The front wheel of a toy aircraft hangs under its nose on this part. Datum: y aft, z up from the table; the part stands on the middle line.

- Wheel: 20 mm across, axle at y = -36.5, z = 10. It must turn freely.
- Fairings: two flat plates carry the axle's ends. They are glued to the part's two sides, with inner faces 6 mm apart.
- Nose: a slot 6.3 wide, open to the rear, from y = -36.15 to -24. Ahead of it is a ledge with its top at z = 35, running to y = -44.
- Cabin: front face at y = -24, floor's underside at z = 30 behind it.
- It goes into the nose from behind, before the nose meets the cabin.
- Loads: 16 N up when a hand leans on the toy, 30 N sideways at the axle.
- Five a year.

The fairings fix the thickness at 6 mm, and everything else lies in one plane, so I cut it by laser from 6 mm plywood with the face grain upright.

The leg hangs and bears without screws. A hook 7 mm long and 3 mm high lies on the nose's ledge and keeps it from dropping. Behind, a shoulder 6 mm long bears under the cabin's floor. The 16 N push on 36 mm² there, less than 0.5 MPa. Once nose and cabin are joined, the leg can't slide back out.

Between hook and shoulder the neck is 12 mm wide. A side load of 30 N, 20 mm below the floor, gives 600 / 72 = 8 MPa in it, against about 50 along the grain.

The lower part arches round the wheel at R11, 1 mm clear of the tread. It reaches down to z = 8, which gives the fairings glue in front of and behind the wheel.

The part in build123d (millimetres):

```python
"""Nose leg, drawn lying flat: x here is the brief's y, y is its z, and the thickness runs from z = 0 to 6, with the toy's middle line at z = 3."""

from build123d import *

SHEET = 3
THICK_SHEET = 6
FLOOR_Z = 30
CABIN_FRONT = -24
NOSE_STEP_Z = 35
WHEEL_D = 20
AXLE_Z = WHEEL_D / 2
NOSE_WHEEL_Y = -36.5
NOSE_LEG_FRONT, NOSE_LEG_REAR, NOSE_LEG_FOOT, NOSE_LEG_HOOK, ARCH_R = -36, -18, 8, 7, 11
NOSE_LEG_BROW = [(NOSE_LEG_FRONT, 25), (-46.5, 20), (-52.5, NOSE_LEG_FOOT)]

# Hooks over the step in the nose and bears under the floor
with BuildPart() as leg:
    with BuildSketch():
        with BuildLine():
            ThreePointArc(*NOSE_LEG_BROW)
            Polyline(
                NOSE_LEG_BROW[-1], (NOSE_LEG_REAR, NOSE_LEG_FOOT), (NOSE_LEG_REAR, FLOOR_Z), (CABIN_FRONT, FLOOR_Z), (CABIN_FRONT, NOSE_STEP_Z + SHEET),
                (NOSE_LEG_FRONT - NOSE_LEG_HOOK, NOSE_STEP_Z + SHEET), (NOSE_LEG_FRONT - NOSE_LEG_HOOK, NOSE_STEP_Z), (NOSE_LEG_FRONT, NOSE_STEP_Z), NOSE_LEG_BROW[0])
        make_face()
        with Locations((NOSE_WHEEL_Y, AXLE_Z)):
            Circle(ARCH_R, mode=Mode.SUBTRACT)
    extrude(amount=THICK_SHEET)

result = leg.part
```
